We need the large rear cover of the hotel robot, from the hatch, which ends at z 239, to the top cover, which starts at z 855. The origin is on the floor between the drive wheels, y to the rear.

The surface is given by the body: in the middle it lies at y 274.5 at z 300, 264 at z 575, 240 at z 800 and 232 at z 855. The side covers start at x ±142.

Behind the cover, M4 standoffs end at y 222, at x ±95 and z 295, 470, 642 and 817. The side covers offer M4 clip nuts at x ±130 and z 295, 490, 642 and 817, about 4 mm inside the surface at the seam. Two 60 mm fans blow towards the cover at x 0, z 480 and 827. It comes off for service from behind. Expect knocks from trolleys. Silver; 3,000 a year.

At 614 mm high this is a long moulding, and its length is the problem. I use painted ABS with a 3 mm wall, in a mould that opens to the rear.

A shrinkage error of 0.2% over that length is 1.2 mm, more than plain clearance holes forgive. So fourteen of the sixteen screw holes are upright slots, 4.5 mm wide, with 1 mm of travel up and down.

Slots alone would leave only the screws' friction to hold the cover's height: a knock could slide it down far enough to shut the 1 mm gap over the hatch. So the two holes at x ±95, z 470 are round, 4.5 mm across, and an M4 screw has only 0.25 mm of play in them each way. The farthest screws are 347 mm from them, where 0.2% is 0.7 mm, and their slots take that.

Eight screws go to the standoffs and eight to the side covers' nuts, which pull both seams flush. The standoffs end up to 46 mm inside the surface, so each screw sits at the bottom of a tapered well with a 3 mm floor. The wells also prop the wall against knocks.

Each fan gets six level vents, 64 x 4 mm and 10 mm apart. Wells and vents all run along the mould's opening. The cover ends 1 mm short of the side covers.

CAD program (build123d, mm):

```python
"""Rear shell."""

import math
from bisect import bisect
from functools import cache
from build123d import *

TRUNK = (
    (20, 215, -251, -30, 255, 0.52, 0.52, 0),
    (84, 217, -254, -30, 258, 0.52, 0.52, 0),
    (140, 223, -264, -30, 267, 0.53, 0.52, 0),
    (206, 228, -270, -30, 273, 0.54, 0.52, 0),
    (300, 229.5, -273, -30, 274.5, 0.54, 0.52, 0),
    (450, 229.5, -274.5, -30, 272, 0.54, 0.52, 0),
    (575, 229.5, -274.5, -30, 264, 0.54, 0.52, 0),
    (700, 229.5, -273, -30, 252, 0.54, 0.52, 0),
    (800, 229, -268, -30, 240, 0.54, 0.52, 0),
    (855, 227, -261, -30, 232, 0.55, 0.52, 0),
    (895, 221, -253, -30, 226, 0.57, 0.52, 0),
    (940, 210, -241, -30, 219, 0.61, 0.52, 0),
)
WALL = 3
SEAM = 1
LEVEL = 347  # from the lower cabin to the upper one
SLOT_Z = (206, 240)
SHOULDER = 855
REAR_HALF = 142  # half the width of rear shell and hatch
REAR_SCREWS, REAR_SEAT = ((95, 295), (95, 470)), 222  # x and z; y
LUG_X = 130
LUG_Z = ((154, 295, 490), (642, 817))
FAN_Z = 480


def row_at(rows, z):
    """The row at height z, on curves that pass through the given rows and never overshoot them."""
    rates = [[(v - u) / (b[0] - a[0]) for u, v in zip(a, b)] for a, b in zip(rows, rows[1:])]
    inner = [[2 * p * q / (p + q) if p * q > 0 else 0 for p, q in zip(a, b)] for a, b in zip(rates, rates[1:])]
    slopes = [rates[0], *inner, rates[-1]]
    k = min(max(bisect([r[0] for r in rows], z) - 1, 0), len(rows) - 2)
    h = rows[k + 1][0] - rows[k][0]
    t = (z - rows[k][0]) / h
    weights = ((1 + 2 * t) * (1 - t) ** 2, t * t * (3 - 2 * t), t * (1 - t) ** 2 * h, t * t * (t - 1) * h)
    return [
        sum(w * v for w, v in zip(weights, column)) for column in zip(rows[k], rows[k + 1], slopes[k], slopes[k + 1])
    ]


def corner(t, full):
    """A point on a full, rounded corner that runs from (0, 1) to (1, 0)."""
    weights = [math.comb(4, k) * t**k * (1 - t) ** (4 - k) for k in range(5)]
    handles = (0, full, 0.98, 1, 1)
    return sum(w * h for w, h in zip(weights, handles)), sum(w * h for w, h in zip(weights, handles[::-1]))


def on_row(row, turn):
    """The point of a row at turn 0 (front), 1 (side) to 2 (back)."""
    z, half, front, wide, back, full_front, full_back, rise = row
    u, v = corner(turn, full_front) if turn <= 1 else corner(2 - turn, full_back)
    y = wide + v * ((front if turn <= 1 else back) - wide)
    return Vector(half * u, y, z + (y - front) * math.tan(math.radians(rise)))


def section(rows, z, inset=0.0):
    """The closed outline at height z, inset square to the skin."""
    row, below, above = (row_at(rows, z + step) for step in (0, -0.5, 0.5))
    up = Vector(0, 0, 1).rotate(Axis.X, row[7])
    points, turns = [], [k / 6 for k in range(13)]
    for turn in turns:
        out = (on_row(row, turn + 0.001) - on_row(row, turn - 0.001)).cross(up).normalized()
        climb = on_row(above, turn) - on_row(below, turn)
        point = on_row(row, turn) - out * inset * math.hypot(1, climb.dot(out) / climb.dot(up))
        points.append(Vector(point.X if 0 < turn < 2 else 0, point.Y, point.Z))
    ends = [Vector(4 * full * (row[1] - inset), 0, 0) for full in (row[5], -row[6])]
    right = Edge.make_spline(points, ends, parameters=turns, scale=False)
    left = Edge.make_spline([Vector(-p.X, p.Y, p.Z) for p in points[::-1]], ends[::-1], parameters=turns, scale=False)
    return Wire([right, left])


@cache
def hull(rows, inset, z0, z1):
    """The solid inside the skin between two heights, less an even inset."""
    numbered = [(k, row[0]) for k, row in enumerate(rows)]
    first, last = (
        min((k / 200 for k in range(-60, 200 * len(rows) - 199)), key=lambda s: abs(row_at(numbered, s)[1] - z))
        for z in (z0, z1)
    )
    count = max(4, round(2.5 * (last - first)))
    heights = [z0, *(row_at(numbered, first + (last - first) * k / count)[1] for k in range(1, count)), z1]
    return Solid.make_loft([section(rows, z, inset) for z in heights])


def skin_y(x, z, inset=0.0, back=False, rows=TRUNK):
    """The y of the skin at x and z, at the front or at the back."""
    edge = section(rows, z, inset).edges().sort_by(Axis.X)[-1]
    near, far = float(back), 0.5
    for _ in range(20):
        middle = (near + far) / 2
        near, far = (middle, far) if (edge @ middle).X < abs(x) else (near, middle)
    return round((edge @ near).Y, 1)


Y = Vector(0, 1, 0)
Z = Vector(0, 0, 1)
TOP = Plane.XY
FRONT = Plane.XZ
CLEAR = {2.9: 3.2, 3: 3.4, 3.5: 4, 4: 4.5, 5: 5.5, 6: 6.6}  # clearance holes


def slope(degrees):
    return math.tan(math.radians(degrees))


def both(points):
    """Points on the right, and their twins on the left."""
    return [(side * p[0], *p[1:]) for p in points for side in ((1, -1) if p[0] else (1,))]


def oblong(u0, u1, v0, v1, r=0.0):
    return [(u0, v0, r), (u1, v0, r), (u1, v1, r), (u0, v1, r)]


def rounds(corners):
    """Start, middle and end of the round at each corner (u, v, radius)."""
    for before, here, after in zip([corners[-1], *corners], corners, [*corners[1:], corners[0]]):
        at, r = Vector(*here[:2]), here[2] if len(here) > 2 else 0
        a, b = ((Vector(*p[:2]) - at).normalized() for p in (before, after))
        half = math.radians(a.get_angle(b)) / 2
        middle = at + (a + b).normalized() * r * (1 / math.sin(half) - 1) if r else None
        yield at + a * r / math.tan(half), middle, at + b * r / math.tan(half)


def outline(corners):
    """A closed wire through corners (u, v) or (u, v, radius)."""
    arcs, edges = list(rounds(corners)), []
    for (start, middle, end), following in zip(arcs, [*arcs[1:], arcs[0]]):
        if middle is not None:
            edges.append(Edge.make_three_point_arc(start, middle, end))
        if (following[0] - end).length > 1e-6:
            edges.append(Edge.make_line(end, following[0]))
    return Wire(edges)


def grown(corners, by):
    """The corners of an outline that is larger all round."""
    points, out = [Vector(*p[:2]) for p in corners], []
    sense = math.copysign(1, sum(a.cross(b).Z for a, b in zip(points, [*points[1:], points[0]])))
    for k, at in enumerate(points):
        a, b = (at - points[k - 1]).normalized(), (points[(k + 1) % len(points)] - at).normalized()
        moved = at + (a + b).cross(Z) * sense * by / (1 + a.dot(b))
        r = corners[k][2] if len(corners[k]) > 2 else 0
        out.append((moved.X, moved.Y, r and max(r + by * math.copysign(1, a.cross(b).Z * sense), 0.5)))
    return out


def prism(plane, corners, start, end, draft=0.0):
    """An outline carried from one height over its plane to another; with draft it narrows on the way."""
    first = plane.offset(start) * outline(corners)
    if not draft:
        return Solid.extrude(Face(first), plane.z_dir * (end - start))
    return Solid.make_loft(
        [first, plane.offset(end) * outline(grown(corners, -abs(end - start) * slope(draft)))], ruled=True
    )


def block(x0, x1, y0, y1, z0, z1, r=0.0):
    return prism(TOP, oblong(x0, x1, y0, y1, r), z0, z1)


def peg(at, way, d, length, flare=0.0):
    """A round from a point along a way; with flare it widens."""
    plane = Plane(at, z_dir=way)
    if flare:
        return Solid.make_cone(d / 2, d / 2 + length * slope(flare), length, plane)
    return Solid.make_cylinder(d / 2, length, plane)


def cut(*solids):
    add(list(solids), mode=Mode.SUBTRACT)


def well(at, way, float_z=0):
    """A screw well whose floor bears on a seat: its cup, and the hollow with the hole or upright slot."""
    floor, under = Vector(at) + way * WALL, Vector(at) - way
    hole = peg(under, way, CLEAR[4], 5)
    if float_z:
        with BuildSketch(Plane(under, Z, way)) as slot:
            SlotCenterToCenter(2 * float_z, CLEAR[4])
        hole = Solid.extrude(slot.sketch.face(), way * 5)
    return peg(at, way, 14, 70, 1), peg(floor, way, 9.5, 70, 1) + hole


def trunk(inset, z0=SLOT_Z[1]):
    """The body inside the skin, less an inset, for a cover that begins at the height z0."""
    return hull(TRUNK, inset, *((40, 600) if z0 < SLOT_Z[1] else (230, 938)))


@cache
def seam_y(z):
    """The y of the inside of the skin at the seam between a side shell and the back."""
    return skin_y(REAR_HALF, z, WALL, back=True)


def lug_seat(z):
    """The middle of the clip nut on a right-hand lug, on the face that the back is screwed to."""
    return LUG_X, seam_y(z) - 0.8, z


def rear_seats():
    return [(x, REAR_SEAT, z + rise) for x, z in both(REAR_SCREWS) for rise in (0, LEVEL)]


def lug_seats(z0, z1):
    return both([lug_seat(z) for heights in LUG_Z for z in heights if z0 < z < z1])


def vents(x, z, count):
    return [prism(FRONT, oblong(x - 32, x + 32, z + 10 * k - 2, z + 10 * k + 2, 1.9), -300, -200) for k in range(count)]


z0 = SLOT_Z[1]
z1 = SHOULDER - SEAM
seats = rear_seats()
openings = [*vents(0, FAN_Z - 40, 6), *vents(0, FAN_Z + LEVEL - 40, 6)]
sleeves = ()

fixed_z = REAR_SCREWS[1][1]  # two round holes here set the cover's height; the slots take up shrinkage
wells = [well(at, Y, 0 if at[2] == fixed_z else 1) for at in (*seats, *lug_seats(z0, z1))]
with BuildPart() as cover:
    add(trunk(0, z0) & block(SEAM - REAR_HALF, REAR_HALF - SEAM, 150, 300, z0, z1))
    cut(trunk(WALL, z0).cut(*sleeves, *(cup for cup, _ in wells)))
    cut(*(hollow for _, hollow in wells), *openings)

result = cover.part
```
